Design the lower housing for the drive that turns a toy robot's head. Datum: neck axis at x 0, y 0 (y back); z 0 where a flat deck closes the housing.

- Motor: a 130 can, 25 long, 20.1 high, 15.1 thick in y. Its front face is at x -8.1, and its shaft points to -x at y 5.8, z -10.2. Bearing bosses of 6.1 mm stand out at both ends, solder tags at the rear. The worm on its shaft is 6 mm across and ends at x -24.1.
- Worm wheel: axis upright at (-19.1, -4.2), 16 across, 2.4 thick, centred at z -10.2, with a 4.1 mm bore. A 2 by 22 mm pin on its axis must end at z 8.
- Idler, the next gear, above the deck: its 2 mm pin is pressed through the deck at (-10, 0) and ends flush at z 0. The housing must back it from below.
- Deck screws, 2.2 mm, enter at (11.5, -7.2) and (-22, 11.8), down to z -5.3.
- Torso bosses end at y -3.4, at (x, z) 28, -5.9 and -29, -18.9, for 2.6 mm screws from behind.
- The torso's rear wall is at y 16. A circuit board stands upright at y -12; left of x -7.5 it ends at z -16.

The head's clutch limits torque to 35 mN m. 100,000 a year.

Motor and worm wheel must keep their distance, so one piece holds both. It is an acetal tub, open at the top, with 1.4 mm walls. Everything drops in from above, and the deck shuts it.

The motor's bay fits the can's flats, which stop it from turning. Slots in the end walls take its bosses and tags. The worm's bay is shallower, with its underside at z -15.6, just above the circuit board.

The worm wheel runs on a 4 mm stub moulded in the floor, directly in the plane of the worm's push. The steel pin is pressed into the stub and carries the wheel's upper end. Acetal lets the wheel run on the case without a bush.

Two tabs, 1.6 mm thick, meet the torso's bosses 57 mm apart, so 35 mN m puts only 0.6 N on each. Their holes lie across the mould's draw and need side cores.

The part in CadQuery (millimetres):

```python
"""Head drive case. Here z counts from the floor under the robot: the brief's z 0 is DECK_Z, 116.4."""

from math import copysign, cos, radians, sin, tan
import cadquery as cq

RIB_DRAFT = 0.6
BIG = dict(d=2.6, length=8, head=4.9, high=2.2, pilot=2.0, hole=2.8, boss=5.2)  # tapping screw 2.6 x 8
SMALL = dict(d=2.2, length=6.5, head=4.2, high=1.8, pilot=1.7, hole=2.4, boss=4.4)  # tapping screw 2.2 x 6.5
SEAT = 1.6  # plastic under a screw's head
LEAD_IN = 0.3  # chamfer at the mouth of a small bore
PIN_SEAT = 1.94
MODULE = 0.5
MOTOR_D = 20.1
MOTOR_FLATS = 15.1
MOTOR_L = 25
MOTOR_BOSS = 6.1
MOTOR_TAG = 6.6
WORM_TEETH = 30
WORM_R = 2.5
HEAD_STAGE = (10, 30)
HEAD_MESH = MODULE * sum(HEAD_STAGE) / 2
IDLER = (-HEAD_MESH, 0)
WORM_WHEEL = (IDLER[0] - HEAD_MESH * cos(radians(25)), -HEAD_MESH * sin(radians(25)))
HEAD_MOTOR = (WORM_WHEEL[0] + 11, WORM_WHEEL[1] + MODULE * WORM_TEETH / 2 + WORM_R, 106.2)
TUB_LOW, TUB_STEP, DECK_Z, LID_TOP = 94.6, 102.2, 116.4, 124.6
HEAD_CASE_SCREWS, HEAD_CASE_TABS = [(11.5, -7.2), (-22, 11.8)], [(28, 110.5), (-29, 97.5)]
TAB_Y = -3.4


def lean(height, angle=RIB_DRAFT):
    return abs(height) * tan(radians(angle))


def rib(x0, x1, y0, y1, root, tip, angle=RIB_DRAFT):
    """A rectangle that has its size at the tip and thickens toward the root."""
    width, depth, extra = abs(x1 - x0), abs(y1 - y0), 2 * lean(tip - root, angle)
    return (
        cq.Workplane("XY", origin=((x0 + x1) / 2, (y0 + y1) / 2, root))
        .rect(width + extra, depth + extra)
        .workplane(offset=tip - root)
        .rect(width, depth)
        .loft(ruled=True)
    )


def turned(profile, at):
    """A profile of (radius, height) revolved about a vertical axis."""
    return cq.Workplane("XZ", origin=(*at, 0)).polyline(profile).close().revolve(360, (0, 0, 0), (0, 1, 0))


def pilot(at, floor, joint, screw=BIG):
    """The cored hole that a tapping screw cuts into, with its lead-in."""
    r = screw["pilot"] / 2 + 0.02
    return turned([(0, joint), (r + 0.3, joint), (r, joint - 0.3), (r - lean(floor - joint), floor), (0, floor)], at)


def eased_bore(at, mouth, end, d):
    """A hole along z with a lead-in at its mouth."""
    r = d / 2
    return turned([(0, mouth), (r + LEAD_IN, mouth), (r, mouth - LEAD_IN), (r, end), (0, end)], at)


MX, MY, MZ = HEAD_MOTOR
WX, WY = WORM_WHEEL
FLAT = MOTOR_FLATS / 2 + 0.05
# x0, x1, y0, y1, then the corner radii counterclockwise from (x0, y0)
MOTOR_BAY = (MX - 0.05, MX + MOTOR_L + 0.1, MY - FLAT, MY + FLAT, (0.3, 0.3, 0.3, 0.3))
WORM_BAY = (WX - 8.5, MX - 1.5, WY - 8.5, MY + 3.6, (8, 7, 0.3, 2))
PIN_TOP = LID_TOP - 0.2
WORM_STUB = 4


def bay_section(bay, wall):
    """A bay's rounded rectangle, grown by a wall."""
    x0, x1, y0, y1, radii = bay
    sketch = (
        cq.Sketch()
        .push([((x0 + x1) / 2, (y0 + y1) / 2)])
        .rect(x1 - x0 + 2 * wall, y1 - y0 + 2 * wall)
        .reset()
    )
    for corner, r in zip(("<X and <Y", ">X and <Y", ">X and >Y", "<X and >Y"), radii):
        sketch = sketch.vertices(corner).fillet(r + wall).reset()
    return sketch


def tub_part(bay, low, wall):
    """A bay from its floor to the deck, widening upward."""
    height = DECK_Z - low
    top = bay_section(bay, wall + lean(height)).moved(cq.Location((0, 0, height)))
    return cq.Workplane("XY", origin=(0, 0, low)).placeSketch(bay_section(bay, wall), top).loft(ruled=True)


def tub_slots():
    """The motor's bosses and tags drop into these."""
    w = MOTOR_BOSS / 2 + 0.1
    return [
        rib(x - 2.5, x + 2.5, MY - w, MY + w, DECK_Z + 1, low)
        for x, low in ((MX - 0.5, MZ - w), (MX + MOTOR_L + 0.5, MZ - MOTOR_TAG - 1.4))
    ]


part = tub_part(MOTOR_BAY, TUB_LOW, 1.4).union(tub_part(WORM_BAY, TUB_STEP - 1.4, 1.4))

for (x, z), inner in zip(HEAD_CASE_TABS, (MX + MOTOR_L + 1, WX - 6)):
    x0, x1 = sorted((inner, x + copysign(3.3, x)))
    part = part.union(rib(x0, x1, TAB_Y, TAB_Y + SEAT, DECK_Z, z - 3.3, 0.5))

for x, y in HEAD_CASE_SCREWS:
    r = SMALL["boss"] / 2
    boss = cq.Solid.makeCone(r, r + lean(7), 7, cq.Vector(x, y, DECK_Z - 7))
    part = part.union(cq.Workplane(obj=boss)).union(rib(x - 0.9, x + 0.9, y, MY, DECK_Z, DECK_Z - 7))

part = part.cut(tub_part(MOTOR_BAY, MZ - MOTOR_D / 2 - 0.05, 0)).cut(tub_part(WORM_BAY, TUB_STEP, 0))
for slot in tub_slots():
    part = part.cut(slot)

post_low, post_high, post_r = TUB_STEP - 0.5, MZ - 1.35, (WORM_STUB + 1.6) / 2
post = cq.Solid.makeCone(
    post_r + lean(post_high - post_low), post_r, post_high - post_low, cq.Vector(WX, WY, post_low)
)
stub = (
    cq.Workplane("XY", origin=(WX, WY, MZ - 2))
    .circle(WORM_STUB / 2)
    .extrude(3.5)
    .faces(">Z")
    .chamfer(LEAD_IN)
)
part = part.union(cq.Workplane(obj=post)).union(stub)
part = part.union(rib(IDLER[0] - 0.9, MX - 1, -0.8, 0.8, TUB_STEP - 0.5, DECK_Z))  # under the idler's pin

part = part.cut(eased_bore(WORM_WHEEL, MZ + 1.5, PIN_TOP - 22, PIN_SEAT))
for at in HEAD_CASE_SCREWS:
    part = part.cut(pilot(at, DECK_Z - 7, DECK_Z, SMALL))

tab_holes = (
    cq.Workplane("XZ", origin=(0, TAB_Y - 1, 0))
    .pushPoints(HEAD_CASE_TABS)
    .circle(BIG["hole"] / 2)
    .extrude(-4)
)
result = part.cut(tab_holes)
```
